Everything that an operator plugs in or presses on a motion platform's control box sits on this panel. It covers an opening 194 mm wide and 114 mm high; from the opening's centre, four M4 threads lie 98 mm to each side and 63.5 mm up and down. It must hold a round mains inlet (22 mm thread, its lock nut behind the panel 26 mm across flats), a start button and a mushroom stop button (19 mm each, the start's flange 22 mm and the stop's head 24 mm), a network socket (17 mm, with M3 screws 24 mm apart), a remote-stop socket (16 mm), and a rail on two M4 posts 144 mm apart with modules 126 mm wide and 45 mm high in front. The panel needs its own earth screw, M4. Indoor use, 40 a year.

The modules are the largest item, so they are placed first: a window of 127 × 46 mm, 0.5 mm clear all round, set 13 mm right of centre and 14 mm up. That leaves the left side for the mains inlet. The inlet sits 81 mm left of centre, so the opening's edge is 16 mm from its centre. Its nut measures 30 mm over the corners, which leaves 1 mm clear, and the play in the holes can take up only 0.4 mm of that. At 82 mm a corner could touch. The rail's two screws pass just outside the window.

Buttons and small sockets share one row 41 mm below centre. The stop stands 54 mm from the start button, so 31 mm lies between its head and the other's flange, and a finger on one stays clear of the other.

I laser cut the panel from 2 mm DC01 and powder coat it. All cut-outs come in one pass, and a change of socket needs no new tool. The fittings' round holes are 0.3 mm over their nominal sizes. At 212 × 140 mm it overlaps the opening on every side and covers its screws' threads.

Paint insulates, so a patch under the earth screw, at the upper left, is left bare.

The part in CadQuery (millimetres):

```python
"""Front panel, seen from the front. The opening's centre lies at x = 0, y = 98."""

import math
import cadquery as cq

CLEAR = {3: 3.4, 4: 4.5, 5: 5.5, 6: 6.6, 8: 9, 10: 11}
SHEET = 2
PANEL_SIZE = (212, 140)
PANEL_Y = 98
PANEL_SCREWS = [(x, PANEL_Y + y) for x in (-98, 98) for y in (-63.5, 63.5)]
MODULES, MODULE_X, MODULE_Y, MODULE_FRONT = (36, 54, 36), 13, 112, 45  # service socket, breaker, surge protector; DIN 43880
RAIL_POSTS = 144
INLET_AT, INLET_D, PANEL_EARTH_AT = (-81, 108), 22, (-82, 144)  # the corners of the inlet's nut clear the opening's edge by 1
START_AT = (-14, 57)
STOP_AT = (40, 57)
BUTTON_D = 19
NETWORK_AT = (73, 57)
NETWORK_D = 17
NETWORK_EARS = 24
REMOTE_AT = (-70, 57)
REMOTE_D = 16
PANEL_PLAY = 0.3


def polar(radius, angle):
    return radius * math.cos(math.radians(angle)), radius * math.sin(math.radians(angle))


def ring(diameter, count, start=0, centre=(0, 0)):
    """Points spaced evenly on a bolt circle."""
    return [(centre[0] + x, centre[1] + y) for x, y in (polar(diameter / 2, start + 360 * k / count) for k in range(count))]


RAIL_HOLES = [(MODULE_X + side * RAIL_POSTS / 2, MODULE_Y) for side in (-1, 1)]
NETWORK_SCREWS = ring(NETWORK_EARS, 2, 90, NETWORK_AT)
MODULE_WINDOW = (sum(MODULES) + 1, MODULE_FRONT + 1)
PANEL_PORTS = [(INLET_AT, INLET_D), (START_AT, BUTTON_D), (STOP_AT, BUTTON_D), (NETWORK_AT, NETWORK_D), (REMOTE_AT, REMOTE_D)]

panel = (
    cq.Workplane("XY", origin=(0, PANEL_Y, 0))
    .rect(*PANEL_SIZE)
    .extrude(SHEET)
    .edges("|Z")
    .fillet(3)
    .faces(">Z")
    .workplane(origin=(0, 0, 0))
    .pushPoints([(MODULE_X, MODULE_Y)])
    .rect(*MODULE_WINDOW)
    .cutBlind(-SHEET)
)
for at, size in PANEL_PORTS:
    panel = panel.pushPoints([at]).hole(size + PANEL_PLAY)
panel = (
    panel.pushPoints([*PANEL_SCREWS, *RAIL_HOLES, PANEL_EARTH_AT])
    .hole(CLEAR[4])
    .pushPoints(NETWORK_SCREWS)
    .hole(CLEAR[3])
)

result = panel
```
